You are designing the upper half of a removable drone battery's case, flame class V-0. All heights are from the pack's underside, and lengths from its centre; the nose goes into the bay first.

The tray below is 25.6 x 60 mm and ends 5 mm up. A lip 0.35 mm thick and 0.5 mm high stands along the inside of its 0.7 mm wall, with a band 0.25 mm high round the lip's foot that stands out 0.22 mm. At the nose, wall and lip are cut away over 10.5 mm for a socket whose top is 4.8 mm up. The joint must never open. The cell's top is 9.2 mm up, its long edges rounded to 2 mm; it needs 0.8 mm above it to swell.

The bay's roof bars are 11.1 mm up, the rear one with an 11 mm wide arch at 11.7. Under the front bar, 2 to 6.2 mm ahead of centre, 45° gussets cut 2.25 mm off each upper corner of a 26.3 mm wide opening. They must stop a reversed pack and pass a correct one. A sprung tooth, 9 mm wide, hangs to 10.7 mm, its holding face 3.8 to 4.6 mm behind centre. It should keep the pack home, yet release to a hand pull. 500,000 a year.

Three things shape this lid: the swelling cell, the gussets and the tooth.

The top is 10.8 mm up with a 0.7 mm wall, which leaves 0.9 mm over the cell and 0.3 mm under the bars. Flame-rated PA6 is injection moulded because it fills that wall.

The nose edge and the front half of both sides carry 2 mm bevels, which pass the gussets with about 0.3 mm to spare. The rear half has only a 0.5 mm chamfer, so a reversed pack cannot pass them. The cell's rounded edges leave room for the bevelled wall.

A ridge 0.8 mm high and 9.6 mm wide lifts the tooth by 0.9 mm. Its front slopes at 28° for easy entry. Its rear slopes at 50°, so it holds harder than it enters but still lets go. It is placed to keep the tooth 0.2 mm bent at home, which takes up the play.

The skirt's rebate is 0.15 mm higher than the tray's lip. Melt from the ultrasonic weld collects there.

The part in build123d (millimetres):

```python
"""Battery lid, centred in plan, with the pack's underside on z = 0 and its nose toward -y.

TAIL_Y, FLOOR_Z, ARCH_Z and DETENT_Y are in the drone's coordinates, where the pack's origin is at PACK_Y and PACK_Z.
"""

import functools
from math import copysign, radians, sqrt, tan
from build123d import *

DRAFT = 0.6
TAIL_Y = 28.4
FLOOR_Z = (15.3, 16.3)
ARCH_Z = 28
PACK, PACK_ROUND, PACK_EDGE, PACK_SPLIT = (25.6, 60, 10.8), 1.6, 0.5, 5
PACK_WALL = 0.7
PACK_Y, PACK_Z = TAIL_Y - PACK[1] / 2, FLOOR_Z[1]
PACK_BEVEL, PACK_BEVEL_END = 2, -1.6  # the lid's front edges are bevelled to pass the front bar's gussets, which stop a pack that is the wrong way round
PACK_LIP, LIP_PLAY = (0.35, 0.5), 0.02
WELD_SHEAR, WELD_DEPTH, WELD_LEAD_IN = 0.2, 0.25, 0.1  # the shear joint's interference, and the heights of its band and its bevel
WELD_TRAP = 0.15  # room over the lip for the melt
TONGUE_WIDTH = 10
DETENT_Y = 2.2
DETENT_RIDGE = 0.8
DETENT_LAND = 0.5
DETENT_PRELOAD = 0.2
DETENT_SLOPES = 28, 50  # going in and coming out
TAPER = tan(radians(DRAFT))


def outline(points, plane=Plane.XY, radius=0):
    """A polygon on a plane; a third number rounds that corner, radius rounds them all."""
    anticlockwise = sum(a[0] * b[1] - a[1] * b[0] for a, b in zip(points, [*points[1:], points[0]])) > 0
    with BuildSketch(plane) as sketch:
        with BuildLine():
            Polyline([p[:2] for p in points][::1 if anticlockwise else -1], close=True)
        make_face()
        for p in points:
            if r := (p[2] if len(p) > 2 else radius):
                fillet(sketch.vertices().sort_by_distance((*p[:2], 0))[0], r)
    return sketch.sketch


def detent_ramps(y, z, high):
    """A ridge of the detent in y and z, from the foot of its steep flank. The pack's rises; the bay's sprung tooth hangs, with a negative height."""
    gentle, steep = (high / tan(radians(angle)) for angle in DETENT_SLOPES)
    crest = steep + copysign(DETENT_LAND, high)
    return [(y, z), (y - steep, z + high), (y - crest, z + high), (y - crest - gentle, z)]


def pack_plan(z, inset=0):
    """Both halves lean in from the split."""
    inset += abs(z - PACK_SPLIT) * TAPER
    with BuildSketch(Plane.XY.offset(z)) as sketch:
        RectangleRounded(PACK[0] - 2 * inset, PACK[1] - 2 * inset, PACK_ROUND - inset)
    return sketch.sketch


def pack_half(z, inset=0):
    with BuildPart() as half:
        loft([pack_plan(PACK_SPLIT, inset), pack_plan(z, inset)], ruled=True)
    return half.part


def pack_room(z):
    """The room in a half, with round corners along its floor."""
    with BuildPart() as room:
        add(pack_half(z, PACK_WALL))
        fillet(room.edges().group_by(Axis.Z)[0 if z < PACK_SPLIT else -1], 0.3)
    return room.part


def pack_lip(grow=0):
    """The step on the tray's rim: its top locates the lid, and a bevelled band round its foot melts into the lid's skirt. Grown, it is the rebate in that skirt."""
    with BuildPart() as lip:
        extrude(pack_plan(PACK_SPLIT, PACK_WALL - PACK_LIP[0] - grow), PACK_LIP[1] + (WELD_TRAP if grow else 0))
        if not grow:
            face = PACK_WALL - PACK_LIP[0]
            band = face - LIP_PLAY - WELD_SHEAR
            loft([Pos(0, 0, z) * pack_plan(PACK_SPLIT, inset) for z, inset in ((0, band), (WELD_DEPTH, band), (WELD_DEPTH + WELD_LEAD_IN, face))], ruled=True)
            extrude(pack_plan(PACK_SPLIT, PACK_WALL), PACK_LIP[1], mode=Mode.SUBTRACT)
    return lip.part


def pack_bevels(inset=0):
    """What the lid loses along its nose and the front of its sides; with an inset, what its room loses."""
    reach = PACK_BEVEL + inset * sqrt(2)
    with BuildPart() as bevels:
        for side in (1, -1):
            corner = side * PACK[0] / 2
            extrude(outline([(corner, PACK[2]), (corner - side * reach, PACK[2]), (corner, PACK[2] - reach)], Plane.XZ.offset(-PACK_BEVEL_END - inset)), PACK[1], dir=(0, -1, 0))
        extrude(outline([(-PACK[1] / 2, PACK[2]), (reach - PACK[1] / 2, PACK[2]), (-PACK[1] / 2, PACK[2] - reach)], Plane.YZ), PACK[0], both=True)
    return bevels.part


@functools.cache
def make_battery_lid():
    with BuildPart() as lid:
        add(pack_half(PACK[2]))
        chamfer(lid.edges().group_by(Axis.Z)[-1], PACK_EDGE)
        add(pack_bevels(), mode=Mode.SUBTRACT)
        with BuildPart(mode=Mode.SUBTRACT):
            add(pack_room(PACK[2] - PACK_WALL))
            add(pack_bevels(PACK_WALL), mode=Mode.SUBTRACT)
        add(pack_lip(LIP_PLAY), mode=Mode.SUBTRACT)
        # The ridge that the bay's sprung tooth drops behind; with the pack home it still holds the tooth bent
        flank = DETENT_Y + (ARCH_Z - PACK_Z - PACK[2] + DETENT_PRELOAD) / tan(radians(DETENT_SLOPES[1]))
        extrude(outline(detent_ramps(flank - PACK_Y, PACK[2], DETENT_RIDGE), Plane.YZ), TONGUE_WIDTH / 2 - 0.2, both=True)
    return lid.part


result = make_battery_lid()
```
